With a switch cabinet's door open, a person must see the 400 V parts but not touch them, and must still work the switch by hand without removing this cover, of which 300 are made a year. Taking x from the cabinet's middle and height from the switch's shaft, a hub of 68 mm diameter at x 97, a lever at x 235 that swings between heights -58 and -24, and a handle stowed beyond x 262 within ±45 mm of shaft height must stay in reach, as must the finger grip of a service lid at x 95 to 103, height -112 to -106. Six M6 studs at x ±302 and heights -792.5, -192.5 and 257.5 hold it, the cable-entry plate lies at -944, a steel shelf at 290 roofs the live parts, and side guards stand at x ±337.

Clear polycarbonate, 4 mm thick, lets the front deck's contacts be seen and does not shatter. Routing suits a flat sheet of this size at 300 a year.

The sheet is 654 mm wide and runs from -935 to 300 mm. That leaves 9 mm over the cable-entry plate, and the top edge overlaps the shelf.

A notch from x 59 out to the edge, between -60 and 69 mm, frees hub, lever and handle together; the hub has 4 mm beside it. A second notch, 40 mm wide, goes down to -116 mm for the lid's grip. The corners are rounded to 4 mm, which a 6 mm cutter can follow and which keeps cracks from starting.

The stud holes are 8 mm. Polycarbonate grows more than steel: over the 1,050 mm between the outer studs, 20 K makes a difference of 1.1 mm, and the holes give 1 mm each way.

CAD program (OpenSCAD, mm):

```openscad
// Screen. Notched for the lever, the hub and the service lid; y counts from the switch's shaft.

$fn = 96;

BOTH = [1, -1];
FRAME_BOTTOM = 95;
FRAME_H = 1590;
MID = FRAME_BOTTOM + FRAME_H / 2;
GRID = 25;
SCREEN_W = 654;  // ends just short of the side guards
SCREEN_BOTTOM = FRAME_BOTTOM + 15;
SCREEN_TOP = 1345;
SCREEN_T = 4;
BRACKET_ZS = [for (k = [-25.5, -1.5, 16.5]) MID + k * GRID];
SCREEN_BOLT_X = 302;
SHAFT_X = 97;
SWITCH_Z = 1045;
CORNER_R = 4;
BOLT_HOLE_R = 4;

module oblong(x0, x1, y0, y1) {
    translate([x0, y0])
        square([x1 - x0, y1 - y0]);
}

// Rounds the inner corners, then the outer ones
module round_corners(r) {
    offset(r = r) offset(delta = -r)
        offset(r = -r) offset(delta = r)
            children();
}

module screen() {
    linear_extrude(height = SCREEN_T)
        difference() {
            round_corners(CORNER_R)
                difference() {
                    oblong(-SCREEN_W / 2, SCREEN_W / 2, SCREEN_BOTTOM - SWITCH_Z, SCREEN_TOP - SWITCH_Z);
                    oblong(SHAFT_X - 38, SCREEN_W, -60, 69);
                    oblong(SHAFT_X - 13, SHAFT_X + 27, -116, 0);
                }
            for (s = BOTH, z = BRACKET_ZS)
                translate([s * SCREEN_BOLT_X, z - SWITCH_Z])
                    circle(r = BOLT_HOLE_R);
        }
}

screen();
```
